A weatherproof aluminium cabinet, 1000 mm wide and 600 mm high, has an open front that a door closes against a soft gasket. Its end walls already turn in with flat flanges 4 mm thick that reach 26 mm from each side, but its top and floor end in bare 4 mm sheet edges. Forty-eight pieces a year are needed to complete the gasket's seat along those two edges. The door's M4 screws there lie 17 mm in from the cabinet's outside, 100 and 300 mm either side of the middle, and the opening must stay at least 530 mm high so that the devices go in.

A gasket seals only on a rim that is flat all the way round, so this strip has to continue the end flanges without a step. I laser-cut it from 4 mm 5052, the flanges' own thickness and an alloy that welds to them.

It is 948 long, which fills the space between the two flanges. It is 22 wide, and with the 4 mm edge of the top or floor sheet that makes a 26 mm seat. The side flanges reach as far in, but their bends have a 9 mm outside radius, so 17 mm of them is flat. The opening stays 548 high.

Four M4 threads at ±100 and ±300 take the door's screws directly, with more than five turns in 4 mm. They are tapped after welding, so heat and spatter can't spoil them. The seams are ground flush for the gasket, and powder coat follows. One shape serves top and floor.

The part in FreeCAD (millimetres):

```python
"""Cabinet sill."""

import FreeCAD as App
import Part
from FreeCAD import Vector

CABINET = (1000, 250, 600)
CABINET_SHEET = 4
CABINET_RIM = 26
DOWN = Vector(0, 0, -1)

SILL_SCREWS = (-300, -100, 100, 300)
CABINET_SCREW_IN = 17


def make_cabinet_sill():
    """With the ends' flanges, two of these make a flat rim all round for the door's gasket.

    Drawn in its place at the top: the origin is the middle of the cabinet's front, y points up and z out toward the door.
    """
    half, top = CABINET[0] / 2 - CABINET_RIM, CABINET[2] / 2
    sill = Part.makeBox(
        2 * half,
        CABINET_RIM - CABINET_SHEET,
        CABINET_SHEET,
        Vector(-half, top - CABINET_RIM, -CABINET_SHEET),
    )
    holes = [
        Part.makeCylinder(4 / 2, CABINET_SHEET, Vector(x, top - CABINET_SCREW_IN, 0), DOWN)
        for x in SILL_SCREWS
    ]
    return sill.cut(holes)


result = make_cabinet_sill()
Part.show(result)
```
